- One sheet of the stator of a two-phase stepper motor with 200 steps a turn. 120 sheets are welded into a stack: 2,400,000 a year.
- Datum: the shaft's axis.
- Rotor: 30.00 mm across, 50 teeth 0.8 mm wide; air gap 0.075 mm.
- Case: bore 53.40 mm, into which the stack is pressed.
- Each pole carries 20 turns of two 0.5 mm wires, eight wires side by side along the pole (4.35 mm), inside 0.5 mm insulation. The winder's needle is 2 mm wide and enters from the bore.
- Three M2.5 screws run through at radius 25 mm, at 22.5, 157.5 and 247.5°. Insulator pegs of 3.1 mm enter near the same radius at 112.5 and 292.5°.
- The flux alternates at up to 250 Hz.

Over two million sheets a year call for a progressive die. The steel is M400-50A, 0.5 mm thick, because solid iron would lose power to eddy currents at 250 Hz.

- Eight poles stand 45° apart, which is 6.25 rotor teeth. Each pole is thus a quarter tooth from the next, and that makes the 1.8° step.
- Each pole has five teeth, 0.8 mm wide like the rotor's.
- From the shoe's square back at 17 mm to the slot's back at 22.4 mm is 5.4 mm. That takes the 4.35 mm of wire and two thicknesses of insulation.
- The slot's mouth is about 3.1 mm, so the needle passes even between insulated edges.
- A 3.2 mm notch behind every pole passes screws and pegs outside the coils.
- Four channels, 0.4 mm deep once the rim is ground, keep the weld seams below the rim.

The rim is ground to 53.43 mm on the welded stack for a light press. The bore is finished to 30.15 mm after pressing. A sheet punched at these finished sizes would have no metal left for either step: grinding would loosen the press, and finishing would widen the air gap. The die therefore punches the rim 0.1 mm larger, at 53.53 mm, and the bore 0.1 mm smaller, at 30.05 mm.

CAD program (build123d, mm):

```python
"""Stator lamination. Eight poles of five teeth."""

import math
from build123d import *

SHELL_BORE = 53.4
CASE_R = 25
POLES, POLE_TEETH, POLE_TOOTH_PITCH = 8, 5, 7.5
POLE_PITCH = 360 / POLES
SHEET_T = 0.5
ROTOR_D, AIR_GAP, TOOTH_W, TOOTH_H = 30, 0.075, 0.8, 0.9
STATOR_D, STATOR_BORE = SHELL_BORE + 0.03, ROTOR_D + 2 * AIR_GAP  # pressed into the shell
STOCK = 0.1  # left on both diameters by the die, for grinding the rim and finishing the bore
NECK_W, SHOE_U, SHOE_V, SLOT_BACK_U = 4.5, 17, 5.35, 22.4  # the shoe's square back carries the coil's layers
SLOT_FILLET, SLOT_BACK_FILLET, SHOE_EDGE = 0.7, 8, 0.25
SCREW_NOTCH, WELD_W, WELD_DEPTH, WELD_SEAMS = 3.2, 2.5, 0.4, 4


def polar(r, angle):
    return r * math.cos(math.radians(angle)), r * math.sin(math.radians(angle))


def around(r, angles, z=0):
    """Places on a circle, each with its x pointing outward."""
    return [Rot(0, 0, a) * Pos(r, 0, z) for a in angles]


def outline(corners, plane=Plane.XY):
    """A closed outline through corners (x, y) or (x, y, radius)."""
    with BuildSketch() as sketch:
        with BuildLine():
            Polyline(*[c[:2] for c in corners], close=True)
        make_face()
        for x, y, radius in (c for c in corners if len(c) == 3):
            fillet(sketch.vertices().sort_by_distance((x, y, 0))[0], radius)
    face = sketch.face()
    return plane * (face if face.normal_at().Z > 0 else -face)


POLE_ANGLES = [POLE_PITCH * (k + 0.5) for k in range(POLES)]
GROOVE_ANGLES = [pole + POLE_TOOTH_PITCH * (k + 1 - POLE_TEETH / 2) for pole in POLE_ANGLES for k in range(POLE_TEETH - 1)]
GROOVE_W = math.radians(POLE_TOOTH_PITCH) * STATOR_BORE / 2 - TOOTH_W


def beside_pole(u, v):
    """The place (u, v) of the pole that lies above the slot on +x."""
    c, s = polar(1, POLE_PITCH / 2)
    return u * c + v * s, u * s - v * c


def mirrored(upper, middle):
    """The corners of an outline that is symmetric about x, from its upper half and its middle corner."""
    return upper + [middle] + [(x, -y, *radius) for x, y, *radius in reversed(upper)]


def slot_wall(tip_v, inset=0):
    """Corners of a winding slot from one shoe to the next, ending tip_v beside the poles' axes, and moved into the slot by inset."""
    shoe, neck, back = SHOE_U + inset, NECK_W / 2 + inset, SLOT_BACK_U - inset
    middle = (back / math.cos(math.pi / POLES), 0, SLOT_BACK_FILLET - inset)
    return mirrored([beside_pole(shoe, tip_v), (*beside_pole(shoe, neck), SLOT_FILLET - inset), (*beside_pole(back, neck), SLOT_FILLET - inset)], middle)


def slot_corners(reach=0.5):
    """A whole slot, with its mouth carried on into the bore by reach."""
    last_tooth = POLE_TOOTH_PITCH * (POLE_TEETH - 1) / 2
    r = STATOR_BORE / 2 - reach
    x, y = beside_pole(*polar(r, last_tooth + math.degrees(TOOTH_W / STATOR_BORE)))
    upper_tip, *wall, lower_tip = slot_wall(SHOE_V)
    return [(x, y), (*upper_tip, SHOE_EDGE), *wall, (*lower_tip, SHOE_EDGE), (x, -y)]


def stator_grooves():
    """The round-bottomed gaps between the teeth of all poles."""
    with BuildSketch() as grooves:
        with Locations(*around(STATOR_BORE / 2, GROOVE_ANGLES)):
            SlotOverall(2 * TOOTH_H, GROOVE_W)
    return grooves.sketch


def stator_rim(d):
    """A notch behind each pole, for screws and pegs, and channels for the weld seams."""
    with BuildSketch() as rim:
        Circle(d / 2)
        with Locations(*around(CASE_R + SCREW_NOTCH / 2, POLE_ANGLES)):
            SlotCenterToCenter(SCREW_NOTCH, SCREW_NOTCH, mode=Mode.SUBTRACT)
        with PolarLocations(STATOR_D / 2, WELD_SEAMS):
            RectangleRounded(2 * WELD_DEPTH, WELD_W, 0.25, mode=Mode.SUBTRACT)
    return rim.sketch


with BuildPart() as sheet:
    with BuildSketch():
        add(stator_rim(STATOR_D + STOCK))
        Circle((STATOR_BORE - STOCK) / 2, mode=Mode.SUBTRACT)
        add(stator_grooves(), mode=Mode.SUBTRACT)
        with PolarLocations(0, POLES):
            add(outline(slot_corners()), mode=Mode.SUBTRACT)
    extrude(amount=SHEET_T)

result = sheet.part
```
